On top of a saucer-shaped toy quadcopter sits a cabin that covers the electronics, clamps the foam body and guides the power button. Datum: its rim plane at z 0, on the craft's axis, mm.
- Foam recess: 50.4 across, floor at z 0.5; it may be squeezed to z 0.
- Frame: two hard seats, 3.5 across, at x ±20.5, z -1.5. Screws of 1.4 reach 4 above them from below.
- Button: upright, 5.9 round, 18.5 from the axis at 225°. Two sprung legs, 1.6 wide, carry barbs 7 across with top faces at z 0.4. A stop on its outer side ends at z 2.8. It is pressed with up to 10 N.
- Wires below reach z 5.6 within 18 of the axis, and z 3 out to 20.3. They keep 7 from the button's axis; more than 17 out, they also keep 3 from the planes x 0 and y 0.
- Lamps on the board should glow through.
- Top no higher than z 19.5.
- 200,000 a year.

The lamps must show but the wiring shouldn't, so I use transparent ABS with a smoke tint, injection moulded in a polished tool. The shell is part of a ball, 50 mm across and 19.5 mm high, with a 0.9 mm wall.

Two 3.3 mm posts run down to the frame's seats. They stop the dome at a fixed height with the foam squeezed by 0.5 mm, whatever the screw's torque. Ribs 1.2 mm thick tie the posts to the shell.

The button's guide has a 6.1 mm bore and ends at z 1, so the barbs hook under it with 0.6 mm of play. A ledge 1.2 mm thick fills the outer side of the bore. It lets the button in only one way round and catches a hard press if the switch gives way by 0.6 mm.

A divided window and a framed port give it the look of a cabin. They open toward the top of the mould, so they need no slides.

The part in CadQuery (millimetres):

```python
"""Dome. z = 0 is its rim; HEIGHT, SEAT_Z, DOME_Z, GUIDE_Z and TOWER_Z are heights over the craft's feet, which lie 40.5 below the rim."""

import math
import cadquery as cq

HEIGHT = 60
DRAFT = 1
FINE_DRAFT = 0.6  # slender posts, ribs and bores
PLAY = 0.2
LEAD_IN = 0.3
SEAT_Z = 41  # floor of the dome's seat
DOME_D = 50
DOME_WALL = 0.9
FOAM_SQUEEZE = 0.5  # the rim sinks so far into the foam
DOME_Z = SEAT_Z - FOAM_SQUEEZE
DOME_H = HEIGHT - DOME_Z
DOME_R = (DOME_D**2 / 4 + DOME_H**2) / (2 * DOME_H)
DOME_RIB_R, DOME_RIB_H = 17, 2.5  # inner end of the four ribs, and their foot over the rim
WINDOW_ANGLE, WINDOW_W, WINDOW_R, WINDOW_SILL, MULLION = 270, 8, 20, 4.5, 1.4
PORT_ANGLE, PORT_W, PORT_R, PORT_SILL = 315, 5, 19.3, 5.5
BEZEL_W, BEZEL_L, BEZEL_H = 7.6, 5.8, 0.4
BUTTON_ANGLE, BUTTON_R, BUTTON_D = 225, 18.5, 6
GUIDE_Z, GUIDE_D, LEDGE_T = 41.5, 8.5, 1.2  # lower end of the button's guide, and the ledge in it
LEG_W = 1.6
TOWER_X = 20.5
TOWER_Z = 39
RIB_T = 1.2
SCREW_L = 5
PILOT_D = 1.1
BOSS_D = 3.3


def lean(height, angle=DRAFT):
    """How far a drafted wall moves over that height."""
    return height * math.tan(math.radians(angle))


def level(z, angle=0):
    """A level workplane at height z, turned about the craft's axis."""
    return cq.Workplane(cq.Plane(origin=(0, 0, z), xDir=(*polar(1, angle), 0), normal=(0, 0, 1)))


def polar(radius, angle):
    return radius * math.cos(math.radians(angle)), radius * math.sin(math.radians(angle))


def turned(*points):
    """A solid of revolution from (radius, z) corners."""
    return cq.Workplane("XZ").polyline(points).close().revolve(360, (0, 0, 0), (0, 1, 0))


def peg(d, height, angle=FINE_DRAFT):
    """A drafted round that is d across at its tip. Its root is on z = 0; a negative height hangs down."""
    return turned((0, 0), (d / 2 + lean(abs(height), angle), 0), (d / 2, height), (0, height))


def lead_in(d, size=LEAD_IN):
    """The chamfer at the mouth of a bore that opens upward at z = 0."""
    return turned((0, 0), (d / 2 + size, 0), (d / 2 - LEAD_IN, -LEAD_IN - size), (0, -LEAD_IN - size))


def spigot(d, height, angle=FINE_DRAFT):
    """A peg with a chamfered tip."""
    r, up = d / 2, math.copysign(1, height)
    return turned((0, 0), (r + lean(abs(height) - LEAD_IN, angle), 0), (r, height - up * LEAD_IN), (r - LEAD_IN, height), (0, height))


def pilot(depth):
    """A tapping screw's drafted hole, down from z = 0."""
    return peg(PILOT_D - lean(depth, FINE_DRAFT), -depth).union(lead_in(PILOT_D))


def dome_ball(radius):
    """A ball about the dome's centre, in the dome's coordinates: z = 0 is its rim."""
    return level(DOME_H - DOME_R, 112).sphere(radius)


def rounded_rect(length, width, radius):
    return cq.Sketch().rect(length, width).vertices().fillet(radius)


def dome_openings():
    """The two lights of the rear window, and the port beside it: open toward the top of the mould."""
    light = (WINDOW_W - MULLION) / 2
    openings = cq.Workplane("XY")
    for angle, y, width, radius, sill in ((WINDOW_ANGLE, (light + MULLION) / 2, light, WINDOW_R, WINDOW_SILL),
                                          (WINDOW_ANGLE, -(light + MULLION) / 2, light, WINDOW_R, WINDOW_SILL),
                                          (PORT_ANGLE, 0, PORT_W, PORT_R, PORT_SILL)):
        openings = openings.union(
            level(sill + 8, angle)
            .center(radius + 4, y)
            .placeSketch(rounded_rect(8, width + 2 * lean(4, DRAFT), 0.8))
            .extrude(-8, taper=DRAFT)
        )
    return openings


def button_bore():
    """The bore of the button's guide, in the dome's coordinates. A ledge on its outer side keys the button and takes a hard press."""
    ledge = (
        cq.Workplane("XY")
        .box(BUTTON_D, 2 * BUTTON_D, LEDGE_T, centered=(False, True, False))
        .translate((LEG_W / 2 + 2 * PLAY, 0, 0))
    )
    return (
        peg(BUTTON_D + PLAY / 2, GUIDE_Z - HEIGHT)
        .translate((0, 0, HEIGHT - GUIDE_Z))
        .cut(ledge)
        .translate((BUTTON_R, 0, GUIDE_Z - DOME_Z))
        .rotate((0, 0, 0), (0, 0, 1), BUTTON_ANGLE)
    )


post_z, guide_z = TOWER_Z - DOME_Z, GUIDE_Z - DOME_Z
inside = (
    level(DOME_H)
    .polarArray(DOME_RIB_R + 5, 0, 360, 4)
    .rect(10, RIB_T + 2 * lean(DOME_H - DOME_RIB_H, FINE_DRAFT))
    .extrude(DOME_RIB_H - DOME_H, taper=FINE_DRAFT)
)
for x in (TOWER_X, -TOWER_X):
    inside = inside.union(spigot(BOSS_D, post_z - DOME_H).translate((x, 0, DOME_H)))
inside = (
    inside
    .union(peg(GUIDE_D, guide_z - DOME_H).translate((*polar(BUTTON_R, BUTTON_ANGLE), DOME_H)))
    .intersect(dome_ball(DOME_R - DOME_WALL / 2))
)

bezel = (
    level(0, PORT_ANGLE)
    .center(PORT_R - 1.2 + BEZEL_L / 2, 0)
    .placeSketch(rounded_rect(BEZEL_L, BEZEL_W, 1.6))
    .extrude(DOME_H)
    .intersect(dome_ball(DOME_R + BEZEL_H))
)

dome = (
    dome_ball(DOME_R)
    .intersect(cq.Workplane("XY").box(2 * DOME_D, 2 * DOME_D, HEIGHT, centered=(True, True, False)))
    .union(bezel)
    .cut(dome_ball(DOME_R - DOME_WALL))
    .union(inside)
    .cut(dome_openings())
    .cut(button_bore())
)
for x in (TOWER_X, -TOWER_X):
    dome = dome.cut(pilot(SCREW_L + 2).rotate((0, 0, 0), (1, 0, 0), 180).translate((x, 0, post_z)))

result = dome
```
